Each front corner of the robot, left and right at both ends, gets a white marker lamp that people can see from ahead and from the side. You have the lens; that's 600 a year.

It sits on a steel shelf in a notch of the nose cover. Take the corner's centre as origin. At the cover's lower edge, 3.5 mm above the shelf, its outside is a 75 mm radius, running into a front that falls back 8 degrees and a flank that tapers 4 degrees. The front also leans out 11 degrees toward the top. The notch's top is 15.5 mm above the shelf. It starts 21 mm inward of the origin and ends 6 mm behind it.

The shelf has two M3 threads at 62 mm radius, 68 and 18 degrees forward of straight sideways. A 10 mm wide LED strip shines from behind and shouldn't show as separate dots.

Left and right lenses are mirror images, but a flat one with upright walls can simply be turned over. So I ignore the cover's lean and cut a plain slab, 15 mm thick, from opal acrylic sheet. One outline then serves all four corners. Cast sheet sold as 15 mm can be up to 1.9 mm thicker, and the notch leaves only 0.5 mm over the lens. Over 15.5 mm the cover won't seat, so to keep some room any slab over 15.2 mm must be faced down to 15 mm.

The outer face stands 3 mm proud of the cover's lower edge. From there to the notch's top the cover leans out about 2.3 mm, so the lens is still slightly proud at the top and can be seen from the side.

In plan it is a curved band 24 mm deep, with a 78 mm outer radius and a 54 mm inner one. The LED strip is stuck to the inner curve, and 24 mm of opal material blends its dots. Both ends stop 2.5 mm short of the notch and have 2 mm corners. Two 3.4 mm holes pass straight through for the M3 screws, so they fit either way up.

CAD program (CadQuery, mm):

```python
"""Lamp lens, drawn in its place on the robot.

The corner's centre is at x = 196.45, y = -685.65, and the shelf's top at z = 194. Outward is +x, forward is -y."""

import math
import cadquery as cq

NOSE_REAR = -566
NOSE_TIP = -789
NOSE_HALF = 280
NOSE_VEE = 8
NOSE_TAPER = 4
NOSE_CORNER = 75
LAMP_X, LAMP_Y, LAMP_H, LAMP_DEPTH, LAMP_SCREWS = 176, -680, 15, 24, (62, (-68, -18))
END_T = 4
SHELF_Z = 190
SHELF_TOP = SHELF_Z + END_T
CLEAR = {3: 3.4, 4: 4.5, 5: 5.5, 6: 6.6, 8: 9, 10: 11, 12: 13.5}


def sin(a):
    return math.sin(math.radians(a))


def cos(a):
    return math.cos(math.radians(a))


def tan(a):
    return math.tan(math.radians(a))


def polar(r, a, at=(0, 0)):
    return at[0] + r * cos(a), at[1] + r * sin(a)


def flank(y, inset=0):
    """Half the nose's width at y."""
    return NOSE_HALF + (y - NOSE_REAR) * tan(NOSE_TAPER) - inset / cos(NOSE_TAPER)


def brow(x, inset=0):
    """The y of the nose's front at x."""
    return NOSE_TIP + abs(x) * tan(NOSE_VEE) + inset / cos(NOSE_VEE)


def corner(inset=0):
    """Where front and flank would meet."""
    x = flank(brow(0, inset), inset) / (1 - tan(NOSE_VEE) * tan(NOSE_TAPER))
    return x, brow(x, inset)


def nose_corner(inset, side, rear):
    """The nose's rounded corner, outward of x = side and forward of y = rear."""
    return (
        cq.Workplane("XY", origin=(0, 0, SHELF_TOP))
        .polyline([(side, brow(side, inset)), corner(inset), (flank(rear, inset), rear), (side, rear)])
        .close()
        .extrude(LAMP_H)
        .edges(cq.selectors.NearestToPointSelector((*corner(inset), SHELF_TOP + LAMP_H / 2)))
        .fillet(NOSE_CORNER - inset)
    )


CORNER_CENTRE = corner(NOSE_CORNER)
LAMP_HOLES = [polar(LAMP_SCREWS[0], a, CORNER_CENTRE) for a in LAMP_SCREWS[1]]


def make_lamp_lens():
    """Flat, so that the same piece, turned over, serves the other corner."""
    return (
        nose_corner(-3, LAMP_X + 2, LAMP_Y - 2)
        .cut(nose_corner(LAMP_DEPTH - 3, LAMP_X - 5, LAMP_Y + 5))
        .faces("<X or >Y")
        .edges("|Z")
        .fillet(2)
        .copyWorkplane(cq.Workplane("XY", origin=(0, 0, SHELF_TOP + LAMP_H)))
        .pushPoints(LAMP_HOLES)
        .hole(CLEAR[3], LAMP_H)
    )


result = make_lamp_lens()
```
